This plate is the floor of a power module: it takes heat from two soldered ceramic tiles into an earthed, greased heat sink, and 200,000 are needed a year. Measured from its middle, the tiles' 29.2 × 13 mm copper backings lie at ±16 mm, each chip puts in 96 W at ±13.2 mm, and the tiles pull the plate hollow as the solder cools. Hollow rivets at ±40 mm each press on its top with 5 kN through a 9.3 mm shoulder, and their 7.3 mm tails pass through and are flared underneath, clear of the sink; a plastic rim with a 91.2 × 19.0 mm opening surrounds the plate, and the rim's ceiling, 3.34 mm above the sink, is sealed to the plate with adhesive.

The plate must spread heat, accept solder and carry the screws' load. Copper does all three, and its expansion is nearer to the ceramic's than aluminium's is. It is stamped from half-hard strip and nickel plated.

At 3.04 mm thick it leaves 0.3 mm under the ceiling for adhesive. Heat enters over about 12.5 mm square and leaves over about 18.5 mm square, so the plate costs roughly 3 K at 96 W.

The outline, 90.8 × 18.7 mm, leaves 0.15 to 0.2 mm a side in the rim. Each 7.4 mm hole clears the rivet's tail and leaves 25 mm² under the shoulder: 5000/25 = 200 MPa, below the strip's 250 MPa. A 90° countersink, 8.8 mm across at the underside, gives the flare room above the sink.

The plate is coined 0.25 mm convex against the pull of the tiles. It is drawn flat, though 0.03 mm of the bow stays once it is bolted down.

CAD program (build123d, mm):

```python
"""Baseplate."""

from build123d import *

MOUNT_PITCH = 80
MOUNTS = [(side * MOUNT_PITCH / 2, 0) for side in (-1, 1)]
PLAY = 0.1
BASE_L, BASE_W, BASE_R = 90.8, 18.7, 1.2
BASE_T = 3.04
TAIL_D = 7.3
FLARE = 0.7
BASE_HOLE = TAIL_D + PLAY
BLANK_R = 0.5


def plate(length, width, thickness, radius=BLANK_R):
    with BuildPart() as part:
        with BuildSketch():
            RectangleRounded(length, width, radius)
        extrude(amount=thickness)
    return part.part


# Coined convex by 0.25 against the pull of the soldered tiles; the 0.03 that stays is drawn flat
with BuildPart() as base:
    add(plate(BASE_L, BASE_W, BASE_T, BASE_R))
    with Locations(Plane.XY.rotated((180, 0, 0))), Locations(*MOUNTS):
        CounterSinkHole(BASE_HOLE / 2, BASE_HOLE / 2 + FLARE, counter_sink_angle=90)

result = base.part
```
